Design what the wearer's left foot stands in on a walking exoskeleton. He weighs up to 100 kg, wears his own flat shoe, up to 90 mm wide at the heel, and has no feeling in the foot. The forefoot must stay free to bend.

Outside the foot a vertical steel plate, 50 mm wide, comes down from the ankle axis. Three M5 screws, 17.5 mm apart, fix it 18 mm above the ground; its lower end is 6 mm above the ground. The foot's middle line lies 69 mm inboard of the plate's face and points 5° outwards. A 4 mm rubber sole goes underneath.

The wearer's 1,000 N goes straight to the floor. The plate brings 200 N of frame weight and a sideways moment of 14 N·m. A 50 mm webbing strap, 1.5 mm thick, holds the instep down and back. Wet shoes are normal. Yearly need: 20.

The foot needs a stiff heel cup with a strong pad on one side. I mill both from one block of 6061-T6, anodised against wet shoes; a welded tray would lose strength just where the pad joins.

The tray is 157 mm long, a half sole that ends behind the toes and leaves the forefoot free. It is 110 mm wide with 5 mm walls, so 100 mm is left for the shoe. Most of the 4 mm floor lies on the rubber and is only squeezed by the wearer's weight; the front 35 mm overhangs, stiffened by the side walls.

The pad is 26 mm high with its three M5 threads 14 mm up. That gives the screws a 12 mm lever either way: 14 N·m / 0.012 = 1,170 N, or 390 N each.

The side walls slope down to the front by 35°. Slots of 54 x 5 mm along the slope pull the strap back and down over the instep.

A 25 mm high window round the heel shows the therapist whether the shoe is fully home, which the wearer cannot feel.

CAD program (CadQuery, mm):

```python
"""Heel tray left. Z = 0 is its underside, 4 mm above the ground.
X runs forward from the middle of the flexible steel plate; Y = 0 is that plate's inner face, and the foot lies towards -Y."""

import math
import cadquery as cq

ANKLE_HEIGHT = 116
ROD_X = 17.5
FLEX_WIDTH = 50
FLEX_SCREWS_Y = -98
TRAY_WIDTH, TRAY_X, TRAY_HIGH, TRAY_WALL, TRAY_FLOOR, TRAY_Y, TOE_OUT = 110, (-77, 80), 60, 5, 4, 69, 5
TRAY_SLOPE, TRAY_SLOT_AT, TRAY_SLOT, TRAY_BAR, HEEL_WINDOW = 35, (43, 28), (54, 5), 5, (-35, 27, 25)
SOLE_THICK = 4
TRAY_SCREWS = [(x, ANKLE_HEIGHT - SOLE_THICK + FLEX_SCREWS_Y) for x in (-ROD_X, 0, ROD_X)]


def sin(angle):
    return math.sin(math.radians(angle))


def cos(angle):
    return math.cos(math.radians(angle))


TRAY_PLACE = cq.Location((0, -TRAY_Y, 0), (0, 0, 1), TOE_OUT)  # the left tray's middle line, from the flexible plate's face


def tray_layer(inset, front, z0, z1):
    """The heel's half round and the two straight sides, about the tray's middle line, from z0 up to z1."""
    r = TRAY_WIDTH / 2 - inset
    heel_x = TRAY_X[0] + TRAY_WIDTH / 2
    layer = (
        cq.Workplane("XY", origin=(0, 0, z0))
        .moveTo(heel_x, r)
        .threePointArc((heel_x - r, 0), (heel_x, -r))
        .lineTo(front, -r)
        .lineTo(front, r)
        .close()
        .extrude(z1 - z0)
    )
    return cq.Workplane(obj=layer.val().moved(TRAY_PLACE))


def tray_side(s):
    """The plane on which one wall's slope and strap slot are drawn: origin in the slot, X down the slope."""
    spot = cq.Location((TRAY_SLOT_AT[0], s * (TRAY_WIDTH - TRAY_WALL) / 2, 0))
    x, y, _ = (TRAY_PLACE * spot).toTuple()[0]
    return cq.Plane(origin=(x, y, TRAY_SLOT_AT[1]), xDir=(cos(TRAY_SLOPE), 0, -sin(TRAY_SLOPE)), normal=(0, -1, 0))


def make_heel_tray_left():
    """A half sole with a heel wall, turned out a little, and a pad for the flexible plate on its outer side."""
    edge, (window_end, window_z, window_high) = TRAY_SLOT[1] / 2 + TRAY_BAR, HEEL_WINDOW

    pad = (
        cq.Workplane("XY")
        .box(FLEX_WIDTH + 3, TRAY_Y, 26, centered=False)
        .translate((-FLEX_WIDTH / 2 - 3, -TRAY_Y, 0))
    )
    part = (
        tray_layer(0, TRAY_X[1], 0, 26)
        .union(pad)
        .edges("|Z")
        .edges(cq.selectors.BoxSelector((-FLEX_WIDTH, -TRAY_Y, 0), (FLEX_WIDTH, -1, 26)))
        .fillet(7.2)
        .union(tray_layer(0, TRAY_X[1], 26, TRAY_HIGH))
        .cut(tray_layer(TRAY_WALL, TRAY_X[1] + 5, TRAY_FLOOR, TRAY_HIGH))
    )

    for s in (1, -1):
        side = (
            cq.Workplane(tray_side(s))
            .slot2D(*TRAY_SLOT)
            .moveTo(0, (edge + 60) / 2)
            .rect(180, 60 - edge)
            .extrude(TRAY_WALL + 3, both=True)
        )
        part = part.cut(side)

    window_start = 2 * TRAY_X[0] - window_high / 2
    window = (
        cq.Workplane("XZ")
        .moveTo((window_start + window_end) / 2, window_z)
        .slot2D(window_end - window_start, window_high)
        .extrude(2 * TRAY_WIDTH)
    )
    screws = cq.Workplane("XZ").pushPoints(TRAY_SCREWS).circle(5 / 2).extrude(13)
    return part.cut(window).cut(screws)


result = make_heel_tray_left()
```
